A spring balancer pulls a robot's upper arm back toward upright. This part holds the balancer's lower pivot pin on the robot's frame. Positions are forward and up from the shoulder axis, in mm.

- The frame offers a flat, upright pad with M16 threads at (−75, 205), (94, 234), (162, 146) and (205, 75), and two 12 mm dowels at (−54, 240) and (132, 192).
- The pin's axis is at (0, 240), square to the pad. The pin is pressed in: it has a 45 mm shank, made 0.06 mm oversize and 50 mm long, under a collar that seats 62 mm out from the pad.
- The balancer pulls 113 mm out from the pad, with up to 15.4 kN, nearly level and forward. When the arm leans back, it pulls backward.
- A motor plate of 173 mm radius lies round the shoulder axis, beside the pad, and must come off freely.
- Needed: 1,000 a year, for wet machine shops.

The pull tilts the bracket with 15.4 kN × 0.113 m = 1,740 N m and changes direction as the arm moves. I choose ductile iron, which bears such blows better than grey iron, as a painted sand casting.

The body is 64 mm thick. That gives the pin a 52 mm deep blind bore with 10 mm of iron behind it. The face round the bore is milled, so the pin's collar sits square.

The shape is a crescent round the motor plate, with the four bolts spread along it. The rearmost bolt takes the most tilt, about 4 kN, which is little for an M16. Counterbores 20 mm deep sink the heads. The dowels fix the position.

The crescent's inner edge passes the motor plate with about 4 mm at the nearest point. Sand castings of this size vary by about 2 mm, so about 2 mm stays free at worst. With the straight edge there 3 mm nearer, the gap would be only about 1 mm, and some brackets would catch the plate. Cast recesses round the bolt places keep the clamping screws below the cutter while the seat is milled.

The part in build123d (millimetres):

```python
"""Balancer bracket, placed as on the robot: x forward, y left, z up from the middle of its foot.

The shoulder axis lies at x = 180, z = 1000; the pad is at y = -202, and out from it is toward -y.
"""

import functools
import math
from collections import namedtuple
from build123d import *

FRONT = (1, 0, 0)
LEFT = (0, 1, 0)
RIGHT = (0, -1, 0)
UP = (0, 0, 1)
PITCH = {4: 0.7, 5: 0.8, 6: 1, 8: 1.25, 10: 1.5, 12: 1.75, 16: 2}
Holes = namedtuple("Holes", "name way points d depth thread sink fine point edge", defaults=(0, None, 0, 0.36, 0))
Round = namedtuple("Round", "name way points d depth cored lead island", defaults=(0, 0, 0))


def polar(radius, angle, centre=(0, 0)):
    return centre[0] + radius * math.cos(math.radians(angle)), centre[1] + radius * math.sin(math.radians(angle))


def on_y(y, points=((0, 0),)):
    return [(x, y, z) for x, z in points]


def dowel_holes(way, points, dowel, play=0):
    """Reamed holes for half of a dowel's length: tight in one piece, with play in the other."""
    return Holes("dowels", way, points, dowel[0] + play, dowel[1] / 2 + 3, point=JOBBER_POINT)


SHOULDER_X, SHOULDER_Z = 180, 1000
HUB = (SHOULDER_X, SHOULDER_Z)
STOCK, DRAFT = 3, 1.5
EDGE = 0.5
PLAY = 0.04
LARGE_DOWEL = (12, 30)
JOBBER_POINT = 0.6  # height over radius of a 118 degree drill point
CHEEK_OUT = 200
BRACKET_BOLTS = [polar(radius, 90 - lean, HUB) for radius, lean in ((218, -20), (252, 22), (218, 48), (218, 70))]
BRACKET_DOWELS = dowel_holes(RIGHT, on_y(-CHEEK_OUT - 2, ((126, 1240), (312, 1192))), LARGE_DOWEL)
CLAMP_RECESS = (26, 9)
BALANCER_RISE = 240
BRACKET_Y = (-CHEEK_OUT - 2, -266)
BRACKET = ((70, 1176, 22), (180, 1186, 120), (293, 1153, 120), (367, 1035, 22), (424, 1060, 26), (392, 1160, 90), (304, 1270, 70), (146, 1290, 50), (76, 1232, 30))  # clears the motor plate by 4
BRACKET_ROUNDS = (Round("pin face", RIGHT, on_y(BRACKET_Y[1] + 2, [(SHOULDER_X, SHOULDER_Z + BALANCER_RISE)]), 62, 2),
                  Round("pin bore", RIGHT, on_y(BRACKET_Y[1] + 54, [(SHOULDER_X, SHOULDER_Z + BALANCER_RISE)]), 45, 52, lead=1))
BRACKET_HOLES = (Holes("bracket bolts", RIGHT, on_y(BRACKET_Y[1], BRACKET_BOLTS), 17.5, 64, sink=(28, 20), edge=EDGE),)
BRACKET_SOCKETS = dowel_holes(LEFT, BRACKET_DOWELS.points, LARGE_DOWEL, PLAY)


def at(point, way, toward=None):
    """A place whose z points along way, and whose x points along toward."""
    return Location(Plane(point, x_dir=toward or (FRONT if not way[0] else UP if way[1] else LEFT), z_dir=way))


def outline(corners):
    """A polygon of corners (x, y) or (x, y, radius)."""
    with BuildSketch() as sketch:
        Polygon(*[corner[:2] for corner in corners], align=None)
        for x, y, radius in (corner for corner in corners if len(corner) == 3):
            fillet(sketch.vertices().sort_by_distance((x, y, 0))[0], radius)
    return sketch.face()


def disc(diameter, centre=(0, 0)):
    return Face(Wire.make_circle(diameter / 2, Plane((*centre, 0))))


def half(corners):
    """A half section (radius, z) to revolve about z."""
    return Plane.XZ * outline(corners)


def spun(corners, place=Location()):
    with BuildPart() as part:
        revolve(half(corners), Axis.Z)
    return place * part.solid()


def drafted(face, start, end, edge=0, draft=DRAFT, plane=Plane.XY):
    """A cast prism on plane that narrows from start to end, where its edge is rounded."""
    with BuildPart() as part:
        extrude(face, abs(end - start), dir=UP, taper=draft)
        if edge:
            fillet(part.faces().sort_by(Axis.Z)[-1].edges(), edge)
        if end < start:
            mirror(about=Plane.XY, mode=Mode.REPLACE)
    return plane * part.solid().moved(Pos(0, 0, start))


def sideways(face, start, end, edge=0, draft=DRAFT):
    """The same from a side view (x, z), from y = start to y = end."""
    return drafted(face, -start, -end, edge, draft, Plane.XZ)


def mill(rounds):
    """Cuts faces, seats and spigots, each fit with its lead-in."""
    for cut in rounds:
        r, island, top, lead = cut.d / 2, cut.island / 2, cut.depth, cut.lead
        wall = [(r, top - lead), (r + lead + 0.1, top + 0.1)] if lead and not island else [(r, top + 0.1)]
        spigot = [(island - lead - 0.1, top + 0.1), (island, top - lead)] if lead and island else [(island, top + 0.1)]
        add([spun([(island, 0), (r, 0), *wall, *spigot], at(point, cut.way)) for point in cut.points], mode=Mode.SUBTRACT)


def pitch_of(holes):
    return holes.fine or PITCH[holes.d]


def tap_drill(holes):
    return round(holes.d - pitch_of(holes), 1)


def drill(patterns):
    """Cuts plain, counterbored and tapped holes, each ending in the drill's point."""
    tools = []
    for holes in patterns:
        r = (tap_drill(holes) if 0 < holes.thread < holes.depth else holes.d) / 2
        mouth = [(holes.sink[0] / 2, 0), (holes.sink[0] / 2, -holes.sink[1]), (r, -holes.sink[1])] if holes.sink else [(holes.d / 2, 0)]
        if holes.edge:
            mouth[:1] = (mouth[0][0] + holes.edge, 0), (mouth[0][0], -holes.edge)
        thread = [(holes.d / 2, -holes.thread), (r, -holes.thread)] if r < holes.d / 2 else []
        tool = spun([(0, 0), *mouth, *thread, (r, -holes.depth), (0, -holes.depth - holes.point * r)])
        tools += [at(point, holes.way) * tool for point in holes.points]
    add(tools, mode=Mode.SUBTRACT)


def clamp_recesses(centres, y, side):
    """Cast recesses that keep the heads of clamping screws under a face while it is milled."""
    return [sideways(disc(CLAMP_RECESS[0], centre), y, y + side * CLAMP_RECESS[1], 3, 5) for centre in centres]


@functools.cache
def bracket_skin():
    with BuildPart() as part:
        add(sideways(outline(BRACKET), BRACKET_Y[0] + STOCK, BRACKET_Y[1], 7))
        add(clamp_recesses(BRACKET_BOLTS, BRACKET_Y[0] + STOCK, -1), mode=Mode.SUBTRACT)
    return part.solid()


with BuildPart() as part:
    add(bracket_skin())
    split(bisect_by=Plane.XZ.offset(-BRACKET_Y[0]))
    mill(BRACKET_ROUNDS)
    drill((*BRACKET_HOLES, BRACKET_SOCKETS))

result = part.part
```
